On the rear deck of a cleaning cart stands a lift-out bin, 320 mm wide at its base, 366 mm wide at 435 mm height and 22 kg when full; a retainer on each side must keep it from toppling sideways, and must also bear 200 N outward on its top edge when somebody leans on it. Under the deck, pairs of M6 threads lie 142 mm apart fore and aft, 197 mm from the bin's centreline. Two per cart make 200 a year, used outdoors and knocked daily by the bin.

The retainer is an angle: a foot on the deck and an upright face beside the bin, cut and bent from one sheet. The face stands 178 mm from the centreline. That leaves 18 mm at the bin's base and about 8 mm at the retainer's top, because the bin widens upward, so it drops in easily and cannot lean far.

The upright is 197 mm high and 202 mm long. A window takes out its middle and leaves bars 28 mm wide, which saves weight.

The window also sets the strength. At its lower edge two bars of 28 x 4 mm carry 200 N x 169 mm = 34 Nm, which is about 226 MPa. That is nearly the yield of S235, so I use S355.

The 34 mm foot points away from the bin and has two 6.6 mm holes, 19 mm from the face. The top corners are rounded for hands, and the piece is powder coated.

The part in FreeCAD (millimetres):

```python
"""Bin retainer."""

import math

import FreeCAD as App
import Part
from FreeCAD import Vector

COVER_T = 1.2
FRAME_T = 2
PLATE_T = 3
UPRIGHT_T = 4
BEND_R = {COVER_T: 1.5, FRAME_T: 2.5, PLATE_T: 3.5, UPRIGHT_T: 5}
CLEAR = {3: 3.4, 4: 4.5, 5: 5.5, 6: 6.6, 8: 9}
RETAINER_L = 202
RETAINER_H = 197
RETAINER_BAR = 28
RETAINER_PITCH, FOOT_L, FOOT_SCREW = 142, 34, 19


def outline(*corners):
    """A closed face through (point, radius), with square corners where the radius is not 0."""
    bends = []
    for i, (point, r) in enumerate(corners):
        before = (corners[i - 1][0] - point).normalize()
        after = (corners[(i + 1) % len(corners)][0] - point).normalize()
        middle = point + (before + after) * (r * (1 - math.sqrt(0.5)))
        bends.append((point + before * r, middle, point + after * r, r))
    edges = []
    for i, (start, middle, end, r) in enumerate(bends):
        edges.append(Part.LineSegment(bends[i - 1][2], start).toShape())
        if r:
            edges.append(Part.Arc(start, middle, end).toShape())
    return Part.Face(Part.Wire(edges))


def window(x0, z0, x1, z1, r=0, depth=10):
    """A cutter through the upright, to that depth on both sides of y = 0."""
    corners = [(x0, z0), (x1, z0), (x1, z1), (x0, z1)]
    face = outline(*[(Vector(x, depth, z), r) for x, z in corners])
    return face.extrude(Vector(0, -2 * depth, 0))


def pair(middle, pitch):
    return [middle - pitch / 2, middle + pitch / 2]


def upright(width):
    """An angle that stands on the deck: its face on y = 0, its foot toward -y."""
    t, r = UPRIGHT_T, BEND_R[UPRIGHT_T]
    x = -width / 2
    section = outline(
        (Vector(x, -FOOT_L, 0), 0),
        (Vector(x, 0, 0), r + t),
        (Vector(x, 0, RETAINER_H), 0),
        (Vector(x, -t, RETAINER_H), 0),
        (Vector(x, -t, t), r),
        (Vector(x, -FOOT_L, t), 0),
    )
    angle = section.extrude(Vector(width, 0, 0))
    top_corners = [e for e in angle.Edges
                   if abs(e.CenterOfMass.z - RETAINER_H) < 1e-4 and abs(e.Length - t) < 1e-4]
    return angle.makeFillet(4, top_corners)


retainer = upright(RETAINER_L)
holes = [Part.makeCylinder(CLEAR[6] / 2, 20, Vector(x, -FOOT_SCREW, -10)) for x in pair(0, RETAINER_PITCH)]
retainer = retainer.cut(holes)
retainer = retainer.cut(window(RETAINER_BAR - RETAINER_L / 2, RETAINER_BAR,
                               RETAINER_L / 2 - RETAINER_BAR, RETAINER_H - RETAINER_BAR, 4))

result = retainer
Part.show(result)
```
